- Keeps two ball bearings apart inside the hub of a robot's road wheel, so that the wheel can be clamped up tight and still turn freely.
- The bearings are 25 × 52 × 15 mm and sealed. Their seats end 24 mm apart, and the housing between them is bored 46 mm.
- An axle of 25.01 mm runs through both and turns with their inner rings. The flat faces of those rings reach from 26.2 mm diameter, where the bore's 0.6 mm chamfer ends, to about 33.6 mm.
- One M10 screw clamps wheel halves, inner rings and this part together with about 20 kN.
- The part turns with the axle; the seals and outer rings beside it stand still.
- Eight per robot, 800 a year.

Clamp force has to travel from one inner ring to the other without loading the balls sideways. That makes this a plain tube whose length equals the distance between the bearing seats, 24 mm. A shorter one would let the screw squeeze the bearings together.

Its outside is 31 mm, which keeps it on the inner rings and off the seals. The 25.3 mm bore slides over the axle without locating on it. Between the rings' chamfers and its own, each end bears from 26.2 to 30.4 mm diameter. That is about 187 mm² for the 20 kN, or 107 MPa, so mild steel, which yields at about 235 MPa, is enough.

I turn it from tube and face both ends square, because a tilted face would tilt the rings. Chamfers of 0.3 mm on the outer edges keep burrs out of the joint.

The part in build123d (millimetres):

```python
"""Wheel spacer."""

from build123d import *

ARM_BOSS_W = 54
B6205 = (25, 52, 15)


def lathe_section(*corners):
    """The half section of a round piece, from its corners (diameter, z) or (diameter, z, chamfer)."""
    points, ring = [], [Vector(c[0] / 2, c[1]) for c in corners]
    for k, (corner, here) in enumerate(zip(corners, ring)):
        beside = (ring[k - 1], ring[(k + 1) % len(ring)])
        points += [here + (p - here).normalized() * corner[2] for p in beside] if len(corner) > 2 else [here]
    with BuildSketch(Plane.XZ) as half:
        Polygon(*points, align=None)
    return half.sketch


bearing = B6205
length = ARM_BOSS_W - 2 * B6205[2]

with BuildPart() as tube:
    revolve(lathe_section((bearing[0] + 0.3, 0), (bearing[0] + 6, 0, 0.3), (bearing[0] + 6, length, 0.3), (bearing[0] + 0.3, length)), Axis.Z)

result = tube.part
```
